This cover closes the top of a two-wheeled sorting robot and carries its resting tray. Datum: the deck, midway between the wheels; x rearward, y to the open side. It drops over a skirt 318.6 mm wide, with ends of 206.3 mm radius, corners blended at 121.3 and its top at z 80, or 63 at the nose, and must stay inside the tyres, 330 over all and 65 high. Its hem must leave free a charge port at the tail, y ±44 and up to z 56, a switch above that, y ±11 and up to z 76, and the battery's hatch on the open side, up to z 49 from x 40 to 88 and falling to z 41.5 at x 120. Eight posts with 5 mm spigots, shouldered at z 88.5 and tapped M3 at z 91, stand at x -129, y ±137; x ±51, y ±151; x 160, y ±113. Two 4 mm arms swing through the top at x -105 and -51, within y 18 to 124. Inside, parts reach z 106 at x -162 to -138 within y ±12, at x -119 to -78 within y -2 to 132 and at x -78 to -44 within y -2 to 142, and z 97 elsewhere. The tray's feet, with up to 100 N, stop at z 118 over x ±164, y ±50, on rubber pads with 6 mm stems. Sensors look out ahead at z 70 to 89, through a pane 246 mm wide that is glued in from behind. We need 2,000 a year.

The skirt sets the inside and the tyres the outside, so a 2.5 mm wall fits: 326 mm wide, ends of 210 mm radius, 1 degree of draft, and 0.5 mm clear of the skirt at its tightest. The top is at z 110, which clears the parts below by 1.5 mm and leaves 8 for the pads. Six ribs under it, 1.5 mm thick and 6 deep, stiffen it; thicker ones would show as sink marks. They end at z 101.5, beside the tall parts and 4.5 mm above the others.

Each post meets a pocket in the 20 mm shoulder, open outward so that it draws with the mould. The spigot passes a 5.6 mm hole and ends level with the pocket's floor, so the screw tightens on steel and the plastic can't creep.

The arms get slots 7 mm wide and 138 long. The hem arches over the wheels and at nose and tail, and there are two vent slots. ABS, injection moulded, gives all this in one shot; only the sensors' opening needs a slide.

CAD program (build123d, mm):

```python
"""Shell."""

import functools
import math
from build123d import *

SIDES = (-1, 1)
DRAFT = 1
SLOPE = math.tan(math.radians(DRAFT))


def grid(x, y, pitch_x, pitch_y):
    """Corners of a rectangle about x, y; two points if one pitch is nil."""
    return sorted({(x + i * pitch_x / 2, y + j * pitch_y / 2) for i in SIDES for j in SIDES})


BODY_R, BODY_W, BODY_BLEND = 210, 326, 125
SHELL_HEM, SHELL_TOP, SHOULDER_R, WALL = 40, 110, 20, 2.5
CEILING = SHELL_TOP - WALL
WHEEL_ARCH = [(0, 67), (52, 60), (85, 51), (146, 39)]
FRONT_ARCH = [(0, 48), (60, 45), (118, 39)]
REAR_ARCH = [(0, 71), (34, 68), (75, 55), (132, 39)]
REAR_NOTCH = [(29, 77), (39, 60)]
POCKET_W, POCKET_FLOOR = 10, 91
POCKETS = [(x, s * y, s * a) for s in SIDES for x, y, a in ((-129, 137, 118), (-51, 151, 90), (51, 151, 90), (160, 113, 42))]
PADS = grid(0, 0, 328, 100)
PAD_STEM = 6
VENTS, VENT_L, VENT_W = [(152, 80), (143, 102)], 22, 5
RIB_T, RIB_H = 1.5, 6
SHELL_RIBS = [(-128, 0, 240, 90), (-25, 0, 280, 90), (60, 0, 276, 90), (126, 0, 252, 90), (0, -64, 344, 0), (73, 64, 196, 0)]
WINDOW = [(123, 89), (117, 79), (46, 79), (39, 70)]
WINDOW_BACK = -154
PILLAR_SPIGOT_D, PILLAR_PLAY = 5, 0.6  # the shell's screws seat on the spigots, not on the plastic
ARM_X = -78
ARM_PITCH = 54
ARMS = [ARM_X + s * ARM_PITCH / 2 for s in SIDES]
SLOT_Y, SLOT_L, SLOT_W = 70, 138, 7


def downward(z):
    return Plane((0, 0, z), x_dir=(1, 0, 0), z_dir=(0, 0, -1))


def mirrored(half):
    """A row of points and, before it, its mirror image."""
    return [(-u, v) for u, v in reversed(half) if u] + list(half)


def body_plan(inset, rear=None, front=-BODY_R):
    """The body's outline from above; rear and front cut a flat across tail and nose."""
    with BuildSketch() as plan:
        Circle(BODY_R - inset)
        Rectangle(3 * BODY_R, BODY_W - 2 * inset, mode=Mode.INTERSECT)
        fillet([v for v in plan.vertices() if abs(v.Y) > 1], BODY_BLEND - inset)
        if rear:
            with Locations((front, 0)):
                Rectangle(rear - front, BODY_W, align=(Align.MIN, Align.CENTER), mode=Mode.INTERSECT)
    return plan.sketch


@functools.cache
def shell_body(inset):
    """The shell's skin, or a surface parallel to it."""
    with BuildPart() as body:
        with BuildSketch(Plane.XY.offset(SHELL_HEM)):
            add(body_plan(inset))
        extrude(amount=SHELL_TOP - inset - SHELL_HEM, taper=DRAFT)
        fillet(body.edges().group_by(Axis.Z)[-1], SHOULDER_R - inset)
    return body.part


def screw_pockets(grow):
    """The eight pockets in the shoulder, open outward."""
    depth = SHELL_TOP + 1 - POCKET_FLOOR + grow
    with BuildPart() as pockets:
        with BuildSketch(downward(SHELL_TOP + 1)):
            with Locations([Location((x, y), angle) for x, y, angle in POCKETS]), Locations((10, 0)):
                SlotCenterToCenter(20, POCKET_W + 2 * grow + 4 * SLOPE * depth)
        extrude(amount=depth, taper=2 * DRAFT)
    return pockets.part


def window_prism(grow, taper=0):
    with BuildPart() as prism:
        with BuildSketch(Plane((WINDOW_BACK, 0, 0), x_dir=(0, -1, 0), z_dir=(-1, 0, 0))):
            with BuildLine():
                Polyline(mirrored(WINDOW), close=True)
            make_face()
            if grow:
                offset(amount=grow, kind=Kind.INTERSECTION)
        extrude(amount=BODY_R / 2, taper=taper)
    return prism.part


with BuildPart() as room:
    add(shell_body(WALL))
    add(screw_pockets(WALL), mode=Mode.SUBTRACT)
    for x, y, length, angle in SHELL_RIBS:
        with BuildSketch(downward(CEILING + 0.5)):
            with Locations((x, -y)):
                Rectangle(length, RIB_T, rotation=angle)
        extrude(amount=RIB_H + 0.5, taper=DRAFT, mode=Mode.SUBTRACT)
with BuildPart() as shell:
    add(shell_body(0))
    add(room.part, mode=Mode.SUBTRACT)
    add(screw_pockets(0), mode=Mode.SUBTRACT)
    # The hem rises over each wheel, at the nose and over the charge port
    for plane, arch, length in ((Plane.XZ.offset(-BODY_R), WHEEL_ARCH, 2 * BODY_R),
                                (Plane.YZ.offset(-BODY_R - 1), FRONT_ARCH, BODY_R), (Plane.YZ.offset(1), REAR_ARCH, BODY_R)):
        with BuildSketch(plane):
            with BuildLine():
                hem = Spline(mirrored(arch))
                Line(hem @ 1, hem @ 0)
            make_face()
        extrude(amount=length, dir=plane.z_dir, mode=Mode.SUBTRACT)
    with BuildSketch(Plane.YZ):
        Polygon(mirrored(REAR_NOTCH)[::-1], align=None)
    extrude(amount=BODY_R + 1, mode=Mode.SUBTRACT)
    add(window_prism(0) - shell_body(2 * WALL), mode=Mode.SUBTRACT)
    with BuildSketch(Plane.XY.offset(SHELL_TOP)):
        with Locations([(x, SLOT_Y) for x in ARMS]):
            SlotOverall(SLOT_L, SLOT_W, rotation=90)
        with Locations(VENTS):
            SlotOverall(VENT_L, VENT_W)
        with Locations(PADS):
            Circle(PAD_STEM / 2)
    extrude(amount=-WALL, mode=Mode.SUBTRACT)
    with Locations([(x, y, POCKET_FLOOR) for x, y, _ in POCKETS]):
        Hole((PILLAR_SPIGOT_D + PILLAR_PLAY) / 2, WALL)

result = shell.part
```
